This piece closes one side of a robot arm's elbow, over a motor that must stay replaceable, and carries the far end of the elbow's pivot. With x back and y up from the pivot, and depth from the elbow's mid-plane, it meets the housing at depth 29, with M4 threads at (-8, 76), (44, 75), (74, 54) and (50, -28) and 6 mm dowels standing 5 mm out at (16, 76) and (74, -22); an 83.9 mm axle flange, trued on the turning joint before its screws are tightened, beds at depth 37.5 on six M4 on a 75 mm circle, and a cheek passes at depth 47. It continues the housing's bevelled outline behind a line from (-26, 101) to (-53, -10). A cable clip is held to its inner face by an M4 screw at (31.9, -23.3), and a zeroing gauge's pin enters a 3 mm hole, 2 mm deep, in its rim, 54 mm from the pivot at 200° and depth 38. An 8 mm stop pin, 48.5 mm from the pivot at 45°, stands 9 mm out and takes 1690 N, the pivot shares 110 N of weight, cables pass through it, and 200 are needed a year for dry rooms.

The cap has to place an axle accurately and still come off by hand. It is milled from 6061 plate, 17 mm thick, ending 1 mm short of the passing cheek.

The axle's flange sits in an 84 mm recess, 8.5 mm deep, with 0.1 mm of play in which it is trued. The 8.5 mm left under it takes the M4 threads, and a 66 mm hole passes the cables.

One dowel enters a reamed hole. The other enters a slot that points at the first, so scatter in their spacing can't jam the cap.

The stop pin is pressed 13 mm deep into a boss, 2.5 mm from the axle's recess. With the force about 5 mm out from the face, the edge pressure in the hole is about 105 MPa, which 6061-T6 bears. Between the axle's seat and the rim, the inside is pocketed to a 4 mm skin. The cap screws' heads are sunk 4.5 mm, clear of the cheek.

The model, in CadQuery:

```python
"""Elbow cap. The pivot is the Z axis, the elbow's mid-plane is Z = 0, and depth runs toward -Z."""

import math
import cadquery as cq


def polar(r, angle, centre=(0, 0)):
    return centre[0] + r * math.cos(math.radians(angle)), centre[1] + r * math.sin(math.radians(angle))


def ring(d, count, start=0):
    return [polar(d / 2, start + 360 * k / count) for k in range(count)]


ELBOW_OFFSET = 55
GAP = 1  # between links that turn on each other
SCREW = {2.5: (0.45, 2.9, 5, 4.5, 2), 3: (0.5, 3.4, 6, 5.5, 2.5), 4: (0.7, 4.5, 7.5, 7, 3), 5: (0.8, 5.5, 10, 8.5, 4), 6: (1, 6.6, 11, 10, 5), 8: (1.25, 9, 15, 13, 6)}
DOWEL_D, DOWEL_L, DOWEL_IN = 6, 12, 7
PIN = {"Long stop pin": (6, 24), "Short stop pin": (8, 22), "J4 stop pin": (4, 20), "Pivot pin": (6, 20), "Clocking pin": (4, 10)}  # hardened
ZERO_D, ZERO_DEPTH = 3, 2  # holes for the zeroing gauge's pins
FIT, PRESS = 0.02, 0.02  # what comes off each spigot, and off a hole that grips a dowel or a bearing
DOWEL_DEPTH, DOWEL_SLOT_W, DOWEL_TRAVEL = DOWEL_L - DOWEL_IN + 0.5, DOWEL_D + FIT, 2  # the hole or slot that slips over a dowel
(STOP_D, STOP_L), STOP_OUT = PIN["Short stop pin"], 9
ARM_IN = 47
J3_STOP_R = 48.5
J3_STOP_AT = 45
STUB_D = 84
STUB_SINK = 8.5
STUB_PCD = 75
STUB_CLOCK = 35
STUB_ROOM = 66
ELBOW_W, ELBOW_FRONT, ELBOW_HALF, ELBOW_BEVEL, ELBOW_R = ARM_IN - GAP, -80, 46, 18, 54
ELBOW_TOP = ELBOW_OFFSET + ELBOW_HALF
ELBOW_BACK = [(64, -12, 22), (62, 44, 24)]  # leaves room behind the J4 driver for its plugs and their leads
ELBOW_OUTLINE = [(ELBOW_FRONT, ELBOW_TOP, 0), (ELBOW_FRONT, ELBOW_OFFSET - ELBOW_HALF, 0), (*polar(ELBOW_R + 20, 200), -20), (0, 0, ELBOW_R), *ELBOW_BACK, (22, ELBOW_TOP - 23, 23)]
CAP_SPLIT = -29
CAP_EDGE = ((-26, ELBOW_TOP), (-53, -10))
CAP_SCREWS, CAP_DOWELS = [(-8, 76), (44, 75), (74, 54), (50, -28)], [(16, 76), (74, -22)]
CLIP_ARM = 11
J3_PIN = polar(J3_STOP_R, J3_STOP_AT)


def outline(circles, z, inset=0):
    """The wire around a chain of circles, at height z; the inset is less than its smallest outer radius."""
    circles = [(x, y, r - inset) for x, y, r in circles]
    links = list(zip(circles, circles[1:] + circles[:1]))
    normals = [math.degrees(math.atan2(b[1] - a[1], b[0] - a[0]) - math.acos(max(-1, min(1, round((a[2] - b[2]) / math.dist(a[:2], b[:2]), 10))))) for a, b in links]
    path = cq.Workplane("XY", origin=(0, 0, z)).moveTo(*polar(circles[0][2], normals[-1], circles[0]))
    for k, (a, b) in enumerate(links):
        start, sweep = normals[k - 1], (normals[k] - normals[k - 1]) % 360 - 360 * (a[2] < 0)
        p, q = polar(a[2], normals[k], a), polar(b[2], normals[k], b)
        if a[2]:
            path = path.threePointArc(polar(a[2], start + sweep / 2, a), p)
        if math.dist(p, q) > 1e-4:
            path = path.lineTo(*q)
    return path.close()


def drill(points, z0, z1, d):
    return cq.Workplane("XY", origin=(0, 0, z0)).pushPoints(points).circle(d / 2).extrude(z1 - z0)


def ream(points, z0, z1, d=DOWEL_D):
    return drill(points, z0, z1, d).union(drill(points, z1, z1 + math.copysign(0.8, z1 - z0), round(d) - 0.2))


def elbow_skin():
    """The elbow's outer shape, from its far face to the cap's split."""
    flat, edge, throat = ELBOW_HALF - ELBOW_BEVEL, 2.5, 26
    hollow = ELBOW_OFFSET - flat - throat
    face = [(ELBOW_FRONT + 2 * edge, ELBOW_OFFSET + flat - edge, edge), (ELBOW_FRONT + 2 * edge, ELBOW_OFFSET - flat + edge, edge), (-math.sqrt((ELBOW_R - 2 + throat) ** 2 - hollow**2), hollow, -throat),
            (0, 0, ELBOW_R - 2), *[(x, y, r - 2) for x, y, r in ELBOW_BACK], (42, ELBOW_OFFSET + flat - 8, 8)]
    bevelled = outline(face, -ELBOW_W, -ELBOW_BEVEL - 4.5).extrude(2 * ELBOW_W).faces("<Z").edges().chamfer(ELBOW_BEVEL + 4.5)
    return outline(ELBOW_OUTLINE, -ELBOW_W).extrude(ELBOW_W + CAP_SPLIT).intersect(bevelled)


def behind_cap_edge(distance):
    (x0, y0), (x1, y1) = CAP_EDGE
    return (
        cq.Workplane("XY")
        .box(300, 200 - distance, ELBOW_W + CAP_SPLIT, centered=(True, False, False))
        .translate((0, distance, -ELBOW_W))
        .rotate((0, 0, 0), (0, 0, 1), math.degrees(math.atan2(y1 - y0, x1 - x0)))
        .translate((x1, y1, 0))
    )


def room(floor, top, boss_r, corner):
    """A pocket as a cutter of radius corner leaves it: its centre keeps clear of the bosses."""
    field = cq.Workplane("XY").box(86, 82, top - floor, centered=False).translate((-20, -10, floor))
    core = outline(ELBOW_OUTLINE[3:] + [(-40, ELBOW_TOP - 15, 15)], floor, 13).extrude(top - floor).intersect(field)
    keep_out = [((0, 0), STUB_D + 20), (J3_PIN, 30)] + [(p, 2 * (boss_r + corner)) for p in CAP_SCREWS + CAP_DOWELS]
    for point, d in keep_out:
        core = core.cut(drill([point], floor, top, d))
    return core.faces(">Z").wires().toPending().offset2D(corner, "arc").extrude(floor - top, combine=False)


# A round seat with a lead-in at its mouth
seat_floor = STUB_SINK - ELBOW_W
stub_seat = (
    cq.Workplane("XZ")
    .polyline([(0, -ELBOW_W), (STUB_D / 2 + 0.5, -ELBOW_W), (STUB_D / 2, 0.5 - ELBOW_W), (STUB_D / 2, seat_floor), (0, seat_floor)])
    .close()
    .revolve(360, (0, 0, 0), (0, 1, 0))
)

# A reamed hole locates the piece on the first dowel; a slot that points at it clocks the piece on the second
toward, at = CAP_DOWELS
dowel_slot = (
    cq.Workplane("XY", origin=(0, 0, CAP_SPLIT))
    .pushPoints([at])
    .slot2D(DOWEL_TRAVEL + DOWEL_SLOT_W, DOWEL_SLOT_W, math.degrees(math.atan2(at[1] - toward[1], at[0] - toward[0])))
    .extrude(-DOWEL_DEPTH)
)

clip_screw = polar(CLIP_ARM, -110, polar(38, -20))

zero_hole = (
    cq.Workplane(cq.Plane(origin=(*polar(ELBOW_R, 200), 8 - ELBOW_W), normal=(*polar(1, 200), 0)))
    .circle(ZERO_D / 2)
    .extrude(ZERO_DEPTH, both=True)
)

cap = (
    elbow_skin()
    .intersect(behind_cap_edge(0.2))
    .cut(drill([(0, 0)], CAP_SPLIT, -ELBOW_W, STUB_ROOM))
    .cut(stub_seat)
    .cut(drill(ring(STUB_PCD, 6, STUB_CLOCK), seat_floor, CAP_SPLIT, 4))
    .cut(room(4 - ELBOW_W, CAP_SPLIT, 6, 6.5))
    # Clearance holes, counterbored
    .cut(drill(CAP_SCREWS, -ELBOW_W, CAP_SPLIT, SCREW[4][1]))
    .cut(drill(CAP_SCREWS, -ELBOW_W, 4.5 - ELBOW_W, SCREW[4][2]))
    .cut(ream([toward], CAP_SPLIT, CAP_SPLIT - DOWEL_DEPTH))
    .cut(dowel_slot)
    .cut(ream([J3_PIN], -ELBOW_W, -ELBOW_W + STOP_L - STOP_OUT, STOP_D - PRESS))
    .cut(drill([clip_screw], CAP_SPLIT, seat_floor, 4))
    .cut(zero_hole)
)

result = cap
```
